An outdoor robot's open aluminium tub needs a crosswise plate 130 mm before and behind its axle, to stiffen the 10 mm floor; under the front one the running gear pushes up with as much as 2.2 kN at 236 mm each side of the middle. Measured from the floor's top and the robot's middle, it meets floor slots of 40.4 x 8.4 mm at 170 mm each side and a lengthwise spine 8 mm thick with a notch 8.4 mm wide and 80.4 mm high at its foot; wheel covers stand at 320 mm each side, the tub's rim is at 320 mm, and electrics on the spine reach out up to 82 mm from 130 mm upward. Ten are needed a year, and they are welded in place.

The plate has to be deep over the two load points and nearly absent in the middle, where the spine and its electrics pass. I cut it by laser from 8 mm 5052, which welds to the floor and fits its slots.

It is 600 mm wide, which leaves 20 mm to each wheel cover, and 320 mm high, up to the rim. An opening 236 mm wide starts 80 mm above the floor. The strip left below it slips under the spine's notch with 0.4 mm to spare, and the opening's sides stand 36 mm clear of the electrics. At 236 mm from the middle, where the load comes in, the full 320 mm of depth remains. The opening's lower corners have a 15 mm radius, so that no sharp corner sits where the depth changes.

Two tabs 40 mm wide locate the plate for welding. They are 9 mm long in a 10 mm floor, so nothing stands out below.

The part in build123d (millimetres):

```python
"""Divider."""

from build123d import *

FLOOR_Z, FLOOR_T = 310, 10
DECK = FLOOR_Z + FLOOR_T
RIM = 640
DEPTH = RIM - DECK
PLATE = 8
DIVIDER_X = 300
NOTCH_X, NOTCH_Z = 118, 400
TAB = 40
TAB_H = 9
DIVIDER_TABS = (-170, 170)
WINDOW_R = 15


def tabbed(half, tabs, windows=()):
    """The outline of a plate that stands in the floor's slots, with a window each side of its middle for each one listed."""
    with BuildSketch() as outline:
        Rectangle(2 * half, DEPTH, align=(Align.CENTER, Align.MIN))
        with Locations(*[(x, 0) for x in tabs]):
            Rectangle(TAB, TAB_H, align=(Align.CENTER, Align.MAX))
        for x, z, wide, tall in windows:
            with Locations((-x, z - DECK), (x, z - DECK)):
                RectangleRounded(wide, tall, WINDOW_R, mode=Mode.SUBTRACT)
    return outline.sketch


with BuildPart() as divider:
    with BuildSketch():
        add(tabbed(DIVIDER_X, DIVIDER_TABS))
        with Locations((0, NOTCH_Z - DECK)):
            RectangleRounded(2 * NOTCH_X, 2 * DEPTH, 15, align=(Align.CENTER, Align.MIN), mode=Mode.SUBTRACT)
    extrude(amount=PLATE / 2, both=True)

result = divider.part
```
